Our service robot's head stands on a metal yoke, and visitors should see a smooth yellow neck instead. The cover turns with the head, 60 degrees each way.

Take the top of the turntable as z 0, with its centre as origin. The turntable is 120 mm across and has M4 threads at (±30, ±44). The yoke stands on it and fills x ±44 and y ±30. A screw head at (0, 48) is 10.5 mm wide and 3.3 high.

The neck rises through a fixed hole in the torso, 132 mm across, whose upper edge is at z 18. A light black trim ring sits in the cover's mouth from z 46 and flares outward above z 54. The head's underside swings round the neck, with an opening of 76 mm half width and 89 half depth.

It carries only the ring. We build 300 robots a year.

The job is appearance, with a moving gap at the torso. I mould it in ABS with a 2.5 mm wall and paint it. At 126 mm across it needs only a small tool.

It is an open cup, 54 mm tall to meet the trim ring. The outside grows from radius 62.1 at the floor to 63 at the mouth, one degree of draft, so it leaves the mould upward. In the torso's hole that leaves about 3.6 mm all round while it turns. The lower edge has a 3.5 mm radius.

The floor lies on the turntable and is held by four M4 screws. Their washers just fit on the flat inside the wall. A 91 x 64 mm opening lets the yoke stand directly on metal, with 1.5 mm to spare at its sides and 2 mm front and rear. A 12 mm hole clears the single screw head at the back.

CAD program (CadQuery, mm):

```python
"""Neck collar, drawn at its height in the robot: the top of the turntable lies at z = 880, not 0."""

import math
import cadquery as cq

CLEAR = {2: 2.4, 3: 3.4, 4: 4.5, 5: 5.5, 6: 6.6}
DRAFT = 1
TABLE_Z = 876
TABLE_T = 4
TABLE_TOP = TABLE_Z + TABLE_T
PAN_STOP_R = 48
NECK_R, NECK_TOP, NECK_WALL, NECK_SCREW = 63, 934, 2.5, (30, 44)
CHEEK_X = 44
CHEEK_W = 60


def tan(degrees):
    return math.tan(math.radians(degrees))


def four(x, y, about=(0, 0)):
    return [(about[0] + i * x, about[1] + j * y) for j in (-1, 1) for i in (-1, 1)]


def neck_body(inset=0):
    high = NECK_TOP - TABLE_TOP
    cone = cq.Solid.makeCone(
        NECK_R - inset - (high - inset) * tan(DRAFT),
        NECK_R - inset,
        high - inset,
        pnt=cq.Vector(0, 0, TABLE_TOP + inset),
    )
    return cq.Workplane(obj=cone).faces("<Z").edges().fillet(3.5 - inset)


outside, inside = neck_body(), neck_body(NECK_WALL)
floor = cq.Workplane("XY", origin=(0, 0, TABLE_TOP))

# the yoke stands in this opening
opening = floor.rect(2 * CHEEK_X + 3, CHEEK_W + 4).extrude(NECK_WALL).edges("|Z").fillet(4)
screws = floor.pushPoints(four(*NECK_SCREW)).circle(CLEAR[4] / 2).extrude(NECK_WALL)
# round the screw head at the back
pan_stop = floor.center(0, PAN_STOP_R).circle(6).extrude(NECK_WALL)

collar = outside.cut(inside).cut(opening).cut(screws).cut(pan_stop)

result = collar
```
